This is half the housing of a current transformer's lift-off top; one mould must serve both halves. Datum: their joint plane, at the middle of the lower edge, which lands on the 146 mm wide body. Four ears enter from below, two per half, from 49.2 to 70 mm each side, 23.4 high, with outer faces 15.4 from the plane. Their 5.5 mm holes are at ±65, 18.4 up, for 5 mm cross screws with finger-tight nuts. Inside floats a U core 129 wide and 20 deep, its back 5 to 20 mm up when shut, its 15 mm legs pointing down at ±57. It must drop 1.5 mm and stay captive when the top is off. Two springs, 9 mm across and 10 long when shut, press on it at ±36 with 22 N each. An M5 clamp screw and nut must push on the bar below with 250 N. Expect 117 C; 40,000 a year.

At 117 C ABS would soften, so this is PC V0, injection moulded. A tongue on the right half and a rebate on the left let each shell weld to its own copy.

The shell is 146 x 32 mm with 2 mm walls. Its floor is cut away for 22 mm at each side for ears and core legs. The floor left between carries seats 1.5 mm high, which catch the core after its 1.5 mm drop. Ribs guide the core with 0.3 mm play and form a pocket round each spring.

The screw holes are 5.5 mm and lie 18.6 mm up, 0.2 above the ears' holes. A 5 mm screw still has a 5.3 mm clear way, and the springs can lift the top only 0.3 mm. Bosses round the holes stiffen the wall and stop 0.2 mm from the ears. A hood over each ear meets its twin in the other shell and, with the end wall, bears the nut's clamping force. One lug with a nut slot takes the clamp screw.

The model, in FreeCAD:

```python
"""Yoke shell. y is height and z runs outward from the joint plane; the brief's datum lies at y = TOP = 168."""

import FreeCAD as App
import Part
from FreeCAD import Vector
from math import cos, radians, sin, tan

WIDTH, DEPTH, WALL, CORNER_R, EDGE_R = 146, 38, 2, 5, 1.5
WINDOW_W = 82
WINDOW_H = 122
BASE_H, YOKE_H = 25, 32
DRAFT, PLAY = 0.5, 0.2
RIM_W, RIM_H = 3.5, 0.4
MID_FIELD_W = 11
MID_FIELD_H = 7.5
FRAME_W = 0.6
RIB, RIB_X, INSIDE_R, TONGUE, WELD_GAP = 1.3, 36, 0.5, 0.9, 0.1
DIRECTOR_W, DIRECTOR_H, DIRECTOR_ANGLE = 0.4, 0.3, 60  # the ridge that melts in the weld
PLINTH_H = 5.5
COVER_H = 15.5
BASE = COVER_H + PLINTH_H
SILL = BASE + BASE_H
TOP = SILL + WINDOW_H
ROOF = TOP + YOKE_H
YOKE_FIELD_Y = ROOF - 8
FACE = DEPTH / 2
PANEL = FACE - RIM_H
INSIDE = PANEL - WALL
LEG_W = (WIDTH - WINDOW_W) / 2
SIDES = (-1, 1)
END_LUG_L = 9
END_LUG_W = 12
LUG_H = 10.5
YOKE_LUG_INSET = 3.9
SLOT_L, SLOT_W, SLOT_DEPTH, PASSAGE_W, PASSAGE_H = 5, 8.4, 9.5, 5.5, 8.5
YOKE_LUG = App.Placement(Vector(0, TOP + YOKE_LUG_INSET + END_LUG_L / 2, PANEL), App.Rotation(Vector(0, 0, 1), 90))
PIN_X, PIN_Y, PIN_HOLE = 65, TOP + 18.5, 5.5
DRAW_DOWN = 0.1  # the ears' holes lie so far under the screws and the yoke's over them, which keeps the yoke shut
BOSS_Y = PIN_Y + DRAW_DOWN
EAR_FACE = 15.4
EAR_R = 5
EAR_SLOPE = 52
HOOD_GAP, HOOD_L, BOSS_R = 0.6, 5.5, 6.3
THREAD = 5
CORE_T = 15
CORE_D = 20
CORE_PLAY = 0.3
FLOAT, OVERTRAVEL, SEAT_H = 1.5, 1, 1.5  # closing lifts the yoke core FLOAT off its seats
CORE_TOP = TOP + WALL + SEAT_H + FLOAT + CORE_T
MOUTH_W = CORE_T + 1
SPRING_D = 9


def pair(x, y):
    return [(s * x, y) for s in SIDES]


def rectangle(x, y, width, height, z):
    w, h = width / 2, height / 2
    corners = [(-w, -h), (w, -h), (w, h), (-w, h), (-w, -h)]
    return Part.makePolygon([Vector(x + dx, y + dy, z) for dx, dy in corners])


def pad(places, width, height, root, tip, taper=DRAFT):
    """Drafted rectangular ribs, bosses or pockets from z = root to z = tip."""
    lean = 2 * abs(tip - root) * tan(radians(taper))
    return Part.makeCompound([
        Part.makeLoft([rectangle(x, y, width, height, root),
                       rectangle(x, y, width - lean, height - lean, tip)], True, True)
        for x, y in places])


def frames(places, width, height):
    """Raised frames for marks; this shell has one."""
    top = PANEL + RIM_H / 2
    return pad(places, width, height, PANEL, top, 0).cut(
        pad(places, width - 2 * FRAME_W, height - 2 * FRAME_W, PANEL, top, 0))


def lug(length, width):
    """A bar clamp lug with its nut slot; the clamp screw runs along x."""
    return pad([(0, 0)], length, width, 0, LUG_H).cut(
        pad([(0, 0)], SLOT_L, SLOT_W, LUG_H, LUG_H - SLOT_DEPTH))


def passages(length):
    """The screw's way through both walls of a lug, cored from inside the case."""
    x = SLOT_L / 2 - PLAY
    foot = (PASSAGE_W + PLAY) / 2
    head = foot - (PASSAGE_H + WALL) * tan(radians(DRAFT))
    arch = Part.makePolygon([Vector(x, -foot, -WALL), Vector(x, foot, -WALL), Vector(x, head, PASSAGE_H),
                             Vector(x, -head, PASSAGE_H), Vector(x, -foot, -WALL)])
    way = Part.Face(arch).extrude(Vector((length - SLOT_L) / 2 + 2 * PLAY, 0, 0))
    way = way.makeFillet(THREAD / 2, [e for e in way.Edges if e.CenterOfMass.z > PASSAGE_H - 0.01
                                      and abs(e.CenterOfMass.y) > head / 2])
    return Part.makeCompound([way, way.mirror(Vector(0, 0, 0), Vector(1, 0, 0))])


def yoke_outline(inset, z):
    x, low, high, r = WIDTH / 2 - inset, TOP + inset, ROOF - inset, CORNER_R - inset
    up = Vector(0, 0, 1)
    return Part.Wire([
        Part.makeLine(Vector(-x, low, z), Vector(x, low, z)),
        Part.makeLine(Vector(x, low, z), Vector(x, high - r, z)),
        Part.makeCircle(r, Vector(x - r, high - r, z), up, 0, 90),
        Part.makeLine(Vector(x - r, high, z), Vector(r - x, high, z)),
        Part.makeCircle(r, Vector(r - x, high - r, z), up, 90, 180),
        Part.makeLine(Vector(-x, high - r, z), Vector(-x, low, z)),
    ])


def yoke_block(inset, root, tip, taper=DRAFT):
    """The yoke's outline, drafted from z = root to z = tip."""
    lean = abs(tip - root) * tan(radians(taper))
    return Part.makeLoft([yoke_outline(inset, root), yoke_outline(inset + lean, tip)], True, True)


def hollow():
    """The room inside a shell."""
    room = yoke_block(WALL, 0, INSIDE)
    return room.makeFillet(INSIDE_R, [e for e in room.Edges if e.CenterOfMass.z > INSIDE - 0.01])


def band(outer, inner, root, tip, side, taper=0):
    """The right or left half of the strip between two insets of the outline."""
    strip = yoke_block(outer, root, tip, taper).cut(yoke_block(inner, root, tip, -taper))
    return strip.cut(pad([(-side * WIDTH / 2, TOP + YOKE_H / 2)], WIDTH, 2 * YOKE_H, root, tip, -taper))


def yoke_outside():
    """The outer form of a yoke shell, before it is cored out."""
    shell = yoke_block(0, 0, FACE)
    shell = shell.makeFillet(EDGE_R, [e for e in shell.Edges if e.CenterOfMass.z > FACE - 0.01
                                      and e.CenterOfMass.y > TOP + WALL])
    window_rim = Part.makeBox(WINDOW_W + 2 * RIM_W, 2 * RIM_W, WALL, Vector(-WINDOW_W / 2 - RIM_W, TOP - RIM_W, PANEL))
    window_rim = window_rim.makeFillet(2 * EDGE_R, [e for e in window_rim.Edges if e.BoundBox.ZLength > WALL / 2])
    recess = yoke_block(RIM_W, PANEL, PANEL + WALL, 0)
    recess = recess.fuse(pad([(0, TOP)], WIDTH - 2 * RIM_W, 3 * RIM_W, PANEL, PANEL + WALL, 0))
    shell = shell.cut(recess.cut(window_rim))
    shell = shell.fuse(frames([(0, YOKE_FIELD_Y)], MID_FIELD_W, MID_FIELD_H))
    return shell.fuse(lug(END_LUG_L, END_LUG_W).transformed(YOKE_LUG.toMatrix())).removeSplitter()


def polar(start, length, angle):
    return start + Vector(length * cos(radians(angle)), length * sin(radians(angle)), 0)


def hood_outline(half, z):
    """The right hood's outline, half its thickness to each side of its middle line."""
    reach = EAR_R + HOOD_GAP + RIB / 2
    start = Vector(WIDTH / 2 - WALL / 2, PIN_Y + reach, z)
    bend = Vector(PIN_X - reach * tan(radians(EAR_SLOPE / 2)), PIN_Y + reach, z)
    end = polar(bend, HOOD_L, 180 + EAR_SLOPE)
    a, b = polar(start, half, 90), polar(bend, half, 90)
    c, d = polar(bend, half, 90 + EAR_SLOPE), polar(end, half, 90 + EAR_SLOPE)
    e = polar(end, half, 270 + EAR_SLOPE)
    f = polar(bend, half / cos(radians(EAR_SLOPE / 2)), 270 + EAR_SLOPE / 2)
    g = polar(start, half, 270)
    return Part.Wire([
        Part.makeLine(a, b),
        Part.Arc(b, polar(bend, half, 90 + EAR_SLOPE / 2), c).toShape(),
        Part.makeLine(c, d),
        Part.Arc(d, polar(end, half, 180 + EAR_SLOPE), e).toShape(),
        Part.makeLine(e, f),
        Part.makeLine(f, g),
        Part.makeLine(g, a),
    ])


part = yoke_outside().cut(hollow())
# Pockets for the ears; the floor between them keeps the core's legs over the openings in the body that they enter
pocket = (LEG_W + MOUTH_W) / 2 - WALL
pocket_x = (WIDTH - pocket) / 2 - WALL
part = part.cut(pad(pair(pocket_x, TOP), pocket, 3 * WALL, 0, INSIDE))
part = part.cut(passages(END_LUG_L).transformed(YOKE_LUG.toMatrix()))
# Guides and seats for the floating core
part = part.fuse(pad(pair(RIB_X, TOP + YOKE_H / 2), RIB, YOKE_H - 2 * RIB, INSIDE, CORE_D / 2 + CORE_PLAY))
part = part.fuse(pad(pair(RIB_X, TOP + WALL), RIB, 2 * SEAT_H, INSIDE, 0))
# Spring pockets
length = ROOF - RIB - CORE_TOP - OVERTRAVEL
middle = ROOF - RIB - length / 2
part = part.fuse(pad(pair(RIB_X, middle), RIB, length, INSIDE, SPRING_D / 2 + PLAY))
for s in SIDES:
    part = part.fuse(pad(pair(RIB_X + s * ((SPRING_D + RIB) / 2 + PLAY), middle), RIB, length, INSIDE, 0))
part = part.removeSplitter()
# A hood over each ear meets the other shell's and, with the end wall, bears the clamping force
hood = Part.makeLoft([hood_outline(RIB / 2, INSIDE),
                      hood_outline(RIB / 2 - INSIDE * tan(radians(DRAFT)), 0)], True, True)
part = part.fuse(hood).fuse(hood.mirror(Vector(0, 0, 0), Vector(1, 0, 0)))
# Bosses that stiffen the wall under head and nut and guide the ears
boss_h = INSIDE - EAR_FACE - PLAY
for x, y in pair(PIN_X, BOSS_Y):
    part = part.fuse(Part.makeCone(BOSS_R, BOSS_R + 1, boss_h, Vector(x, y, INSIDE - boss_h)))
    part = part.cut(Part.makeCylinder(PIN_HOLE / 2, FACE + 1, Vector(x, y, 0)))
part = part.removeSplitter()

# A step joint along every wall: tongue on the right, rebate on the left, so that a shell mates with its copy
part = part.cut(band(WALL - TONGUE - WELD_GAP, WALL + PLAY, 0, TONGUE, -1))
tongue = band(WALL - TONGUE, WALL, 0, -TONGUE, 1)
tongue = tongue.cut(pad([(pocket_x, TOP)], pocket, 3 * WALL, 0, -TONGUE, 0))
# The energy director as moulded; welding melts it into the floor of the other shell's rebate
tip = -TONGUE - DIRECTOR_H
director = band(WALL - (TONGUE + DIRECTOR_W) / 2, WALL - (TONGUE - DIRECTOR_W) / 2, -TONGUE, tip, 1, DIRECTOR_ANGLE / 2)
director = director.cut(pad([(pocket_x, TOP)], pocket, 3 * WALL, -TONGUE, tip, -DIRECTOR_ANGLE / 2))
part = part.fuse(tongue).fuse(director)

result = part.removeSplitter()
Part.show(result)
```
